It closes a servo motor's stator, carries the rear bearing and joins the brake housing. Datum: stator face z = 0, rearward; x, y from the axis, y up; mm.

- Stator: 76 square, corners relieved to 25; spigot 68.96 × 2; 5 mm pins at (19.6, 32.6) and opposite, 7 long. Windings twelve-sided, 42 inside, 66.1 across corners, flat on top at y = 31.9; leads to z = 14 where x > 0, to 11 elsewhere. Rotor ends at z = 1.9.
- Bearing 32 × 10 from z = 5, sliding, 72 N; 1.6 mm wave washer behind; 12 mm shaft.
- M4 tie bolts at (±32.8, ±19.8), heads below z = 20.5.
- Housing at z = 20.5: bore 69, 5.7 deep; M4 screws at (±19.6, ±32.6).
- Socket 14.6 high, 6.6 wide, with square corners, at (25, 0). M2.5 threads at (25, ±11), (0, ±23), (−24.9, −11.6); M4 earth at (−24, 9).
- Lead box at y = 36.6: 22 wide from z = 13, 9.4 lug from 1.5, M3 at 8.5. Leads drop in behind z = 20.5.
- 20,000 yearly.

So many holes, bosses and pockets in one part call for a die casting; A380 also takes the threads directly.

The bearing seat and the stator's register open to the same side and are bored together, so the shaft runs true to the stator. The seat is 0.02 over size to let the outer ring slide. Its hub is 3.2 mm thick and stands inside the ring of windings, which keeps the bracket at 20.5 mm.

A 3.9 mm web backs the washer and carries the small threads. The socket's window goes through it, and the earth screw gets a boss for 7.5 mm of thread. The window is 8.1 × 16.1 mm at its front, with corners of 1 mm radius. Its draft narrows it to 7.4 × 15.4 mm at the rear face, where it still clears the socket's square corners by 0.3 mm. A window 0.5 mm smaller in width and height, with corners of 1.4 mm, would overlap them there by 0.2 mm.

On the rear face a 5 mm spigot centres the housing. It is open over 14 mm at the top, where the power leads come down.

Under the lead box the room has a flat roof instead of a round one. That leaves about 4 mm for the M3 thread.

The part in CadQuery (millimetres):

```python
"""Rear bracket."""

from math import atan2, cos, degrees, hypot, radians, sin, tan
import cadquery as cq

HALF = 38  # half the frame size
RELIEF_AT, RELIEF_FACET, CREASE_R, EDGE_R = 25, 4, 0.8, 1.5  # corner reliefs, which leave room for the mounting screws: two walls and a 45 degree facet
STOCK = 0.5  # machining stock on castings
LEAD_IN, ROOT_R = 0.5, 0.6
SEAM = 0.6  # cast chamfer that marks a joint
TIE_HOLES = [(sx * 32.8, sy * 19.8) for sx, sy in ((1, 1), (-1, 1), (-1, -1), (1, -1))]
HOUSING_HOLES = [(sx * 19.6, sy * 32.6) for sx, sy in ((1, 1), (-1, 1), (-1, -1), (1, -1))]
BRACKET_FLUTE = 5.8  # cored into the brackets' thick lobes
REGISTER_PLAY = 0.04  # of each spigot in its register
PITCH = {2: 0.4, 2.5: 0.45, 3: 0.5, 4: 0.7, 5: 0.8, 12: 1.5}
CLEAR = {2: 2.2, 2.5: 2.7, 3: 3.4, 4: 4.5}
SINK_D, SINK_DEPTH = 7.5, 4.5  # counterbore of an M4 cap screw
MOUTH = 0.2  # chamfer at the mouth of a hole
REAR_BEARING = (12, 32, 10)
WAVE_H = 1.6
FRONT_L = 35.5
ROOM_D = 68.2  # room for the winding heads
STACK_L = 56
STACK_SPIGOT_D = 69
STACK_SPIGOT_H = 2
STACK_REGISTER, REGISTER_MOUTH = STACK_SPIGOT_H + 0.5, 0.3  # bored together with the bearing seat
REAR_L, REAR_DRAFT, ROOM_DRAFT = 20.5, 1.1, 2.4
REAR_SPIGOT_D, REAR_SPIGOT_BORE, REAR_SPIGOT_H, SPIGOT_GAP = 69, 63.5, 5, 14  # the spigot pilots the housing before the brake inside it meets its hub on the shaft
REAR_BEARING_Z, REAR_HUB_D, REAR_HUB_START, REAR_HOLE = 5, 38.4, 4, 20
REAR_WEB = REAR_BEARING_Z + REAR_BEARING[2] + WAVE_H
ROOF = 32.6  # flat under the lead box, for its threads
HOUSING_THREAD = 8.5  # it runs out into a flute
SOCKET_AT = 25
SOCKET_SIZE = (6.6, 14.6)
SOCKET_SCREWS = 11
EARTH_AT = (-24, 9)
EARTH_BOSS = 7.5
BRAKE_SOCKET_AT, BRAKE_SOCKET_TURN, BRAKE_LUG = (-20.5, 0), 25, (-7, 0)  # its place is turned about the axis
GUARD_SCREWS = 23
DEEP_DRAFT = 1.3
BOX_AT = 115
BOX_L = 21
BOX_W = 22
LUG_W = 9.4
LUG_FRONT = -22
LUG_REAR, BOX_SCREWS = 19.7, 15
BOX_SEAT, SEAT_PLAY, SEAT_R, BOX_THREAD = 36.6, 0.6, 2.5, 6
REAR_AT = FRONT_L + STACK_L  # where this part's z = 0 lies behind the motor's mounting face; BOX_AT is measured from there too


def slope(angle):
    return tan(radians(angle))


def turned(point, angle):
    """A corner (x, y) or (x, y, radius), turned about the origin."""
    c, s = cos(radians(angle)), sin(radians(angle))
    return (point[0] * c - point[1] * s, point[0] * s + point[1] * c, *point[2:])


def figure(corners):
    """A closed sketch through corners (x, y); a third number rounds that corner."""
    outline = cq.Wire.makePolygon([cq.Vector(*c[:2]) for c in corners], close=True)
    for radius in sorted({c[2] for c in corners if len(c) > 2}):
        spots = [cq.Vector(*c[:2]) for c in corners if c[2:] == (radius,)]
        outline = outline.fillet2D(radius, [v for v in outline.Vertices() if any((v.Center() - s).Length < 1e-6 for s in spots)])
    return cq.Sketch().face(outline)


def revolved(corners):
    """A round feature, from the corners (r, z) of half its section."""
    return cq.Workplane("XZ").placeSketch(figure(corners)).revolve(360, (0, 0, 0), (0, 1, 0))


def drafted(sketch, start, end, draft):
    """The sketch drawn from height start to height end, narrowing by the draft."""
    return cq.Workplane("XY", origin=(0, 0, start)).placeSketch(sketch).extrude(end - start, taper=draft)


def boss(diameter, root, end, draft, edge):
    """A drafted round boss with a fillet at its root; edge rounds its end."""
    r, under = diameter / 2, root - 0.5 * (1 if end > root else -1)
    tip = (r - abs(end - root) * slope(draft), end, edge)
    return revolved([(0, under), (r + 0.7, under), (r + 0.7, root), (r, root, ROOT_R), tip, (0, end)])


def on_top(height, z):
    """A place on top of a housing, with its z up and its x to the rear."""
    return cq.Plane(origin=(0, height, z), xDir=(0, 0, 1), normal=(0, 1, 0))


def frame_corners(inset=0.0):
    """The square with its four relieved corners, drawn in all round by inset."""
    half, wall = HALF - inset, RELIEF_AT - inset
    facet = wall + RELIEF_FACET + 2 * inset * (1 - cos(radians(45)))
    corner = [(half, wall, EDGE_R), (facet, wall, CREASE_R + inset), (wall, facet, CREASE_R + inset), (wall, half, EDGE_R)]
    return [turned(c, 90 * k) for k in range(4) for c in corner]


def roofed(diameter):
    """A round room with a flat under the lead box."""
    return (
        cq.Sketch()
        .circle(diameter / 2)
        .push([(0, ROOF + diameter / 2)])
        .rect(diameter, diameter, mode="s")
        .reset()
        .vertices(">Y")
        .fillet(8)
        .reset()
    )


def rounded(length, width, radius):
    return cq.Sketch().rect(length, width).vertices().fillet(radius).reset()


def flute(spot, width, start, end):
    """The cored room in one lobe of the outline, open to the bore."""
    x, y = spot
    return (
        cq.Workplane("XY", origin=(0.85 * x, 0.85 * y, start))
        .slot2D(0.3 * hypot(x, y) + width, width, degrees(atan2(y, x)))
        .extrude(end - start, taper=DEEP_DRAFT)
        .faces(">Z")
        .edges()
        .fillet(0.5)
    )


def seat_corners():
    """The seat for the lead box with its two lugs, seen from above."""
    x, y, lug = BOX_L / 2 + SEAT_PLAY, BOX_W / 2 + SEAT_PLAY, LUG_W / 2 + SEAT_PLAY
    side = [(LUG_REAR + SEAT_PLAY, lug, lug - 0.5), (x, lug, 1), (x, y, SEAT_R), (-x, y, SEAT_R), (-x, lug, 1), (LUG_FRONT - SEAT_PLAY, lug, SEAT_R)]
    return side + [(a, -b, r) for a, b, r in reversed(side)]


def box_seat(origin):
    """The flat that is milled for the lead box into a housing which begins at the station origin."""
    return cq.Workplane(on_top(BOX_SEAT, BOX_AT - origin)).placeSketch(figure(seat_corners())).extrude(3)


top = REAR_L + REAR_SPIGOT_H
REAR_SPIGOT_R = (REAR_SPIGOT_D - REGISTER_PLAY) / 2
REAR_SPIGOT = [(REAR_SPIGOT_R - LEAD_IN, top), (REAR_SPIGOT_R, top - LEAD_IN), (REAR_SPIGOT_R, REAR_L)]
REAR_SEAT_R = REAR_BEARING[1] / 2 + 0.01  # the outer ring slides
REAR_BORE = [(REAR_SEAT_R + LEAD_IN, REAR_HUB_START), (REAR_SEAT_R, REAR_HUB_START + LEAD_IN), (REAR_SEAT_R, REAR_WEB), (REAR_HOLE / 2, REAR_WEB), (REAR_HOLE / 2, REAR_L)]
REGISTER_R = STACK_SPIGOT_D / 2
REAR_REGISTER = [(REGISTER_R + REGISTER_MOUTH, 0), (REGISTER_R, REGISTER_MOUTH), (REGISTER_R, STACK_REGISTER), (ROOF - 1, STACK_REGISTER)]
SOCKET_HOLES = [(SOCKET_AT, side * SOCKET_SCREWS) for side in (-1, 1)]
BRAKE_LUG_HOLE = turned((BRAKE_SOCKET_AT[0] + BRAKE_LUG[0], BRAKE_SOCKET_AT[1] + BRAKE_LUG[1]), BRAKE_SOCKET_TURN)
GUARD_HOLES = [(0, side * GUARD_SCREWS) for side in (-1, 1)]
WEB_HOLES = [*SOCKET_HOLES, BRAKE_LUG_HOLE, *GUARD_HOLES]


def cast_rear_bracket():
    inset = (REAR_L - SEAM) * slope(REAR_DRAFT)
    casting = drafted(figure(frame_corners()), REAR_L, SEAM, REAR_DRAFT)
    casting = casting.union(drafted(figure(frame_corners(inset)), SEAM, -STOCK, 45))

    inside = REAR_SPIGOT_BORE / 2
    spigot = revolved([(inside - 1.2, REAR_L - 1), (inside - 1.2, REAR_L), (inside - 0.4, REAR_L, ROOT_R), (inside, top), (REAR_SPIGOT_R + STOCK, top), (REAR_SPIGOT_R + STOCK + 0.2, REAR_L - 1)])
    spigot = spigot.cut(drafted(rounded(SPIGOT_GAP, 16, 1), top, REAR_L, 8).translate((0, inside, 0)))
    casting = casting.union(spigot)

    room = drafted(roofed(ROOM_D), -STOCK, REAR_WEB, ROOM_DRAFT).faces(">Z").edges().fillet(1.5)
    casting = casting.cut(room)

    # bearing hub, earth boss and the window for the phase socket
    seat = REAR_SEAT_R - STOCK
    hub = [(REAR_HUB_D / 2, REAR_HUB_START, 0.8), (REAR_HUB_D / 2 + 0.6, REAR_WEB, 1), (REAR_HUB_D / 2 + 2, REAR_WEB), (REAR_HUB_D / 2 + 2, REAR_L), (0, REAR_L), (0, REAR_HUB_START)]
    casting = casting.union(revolved(hub))
    casting = casting.union(boss(8.4, REAR_WEB, REAR_L - EARTH_BOSS, 4, 0.8).translate((*EARTH_AT, 0)))
    bore = [(seat + 0.2, REAR_HUB_START), (seat - 0.4, REAR_WEB - STOCK, 0.8), (REAR_HOLE / 2 - STOCK, REAR_WEB - STOCK), (REAR_HOLE / 2 - STOCK - 0.3, REAR_L)]
    casting = casting.cut(revolved([(0, REAR_HUB_START), *bore, (0, REAR_L)]))
    # it narrows to the rear, and must clear the socket's square corners there
    window = drafted(rounded(SOCKET_SIZE[0] + 1.5, SOCKET_SIZE[1] + 1.5, 1), REAR_WEB, REAR_L, 5)
    casting = casting.cut(window.translate((SOCKET_AT, 0, 0)))

    for spot in TIE_HOLES + HOUSING_HOLES:
        casting = casting.cut(flute(spot, BRACKET_FLUTE, -STOCK, REAR_L - HOUSING_THREAD))
    return casting


rear_face = cq.Workplane("XY", origin=(0, 0, REAR_L))
box_screw = cq.Workplane(on_top(BOX_SEAT, BOX_AT - BOX_SCREWS - REAR_AT))

bracket = (
    cast_rear_bracket()
    .intersect(cq.Workplane("XY").circle(2 * HALF).extrude(top))
    .cut(revolved([*REAR_SPIGOT, (2 * HALF, REAR_L), (2 * HALF, top)]))
    .cut(revolved([(0, REAR_HUB_START), *REAR_BORE, (0, REAR_L)]))
    .cut(revolved([(ROOF - 1, 0), *REAR_REGISTER]))
    .cut(box_seat(REAR_AT))
)
bracket = (
    bracket.copyWorkplane(rear_face)
    .pushPoints(TIE_HOLES)
    .cboreHole(CLEAR[4], SINK_D, SINK_DEPTH)
    .copyWorkplane(rear_face)
    .pushPoints(HOUSING_HOLES)
    .cskHole(4, 4 + 2 * MOUTH, 90, HOUSING_THREAD + 2 * PITCH[4])
    .copyWorkplane(rear_face)
    .pushPoints(WEB_HOLES)
    .cskHole(2.5, 2.5 + 2 * MOUTH, 90, REAR_L - REAR_WEB)
    .copyWorkplane(rear_face)
    .pushPoints([EARTH_AT])
    .cskHole(4, 4 + 2 * MOUTH, 90, EARTH_BOSS)
    .copyWorkplane(box_screw)
    .pushPoints([(0, 0)])
    .cskHole(3, 3 + 2 * MOUTH, 90, BOX_THREAD)
)

result = bracket
```
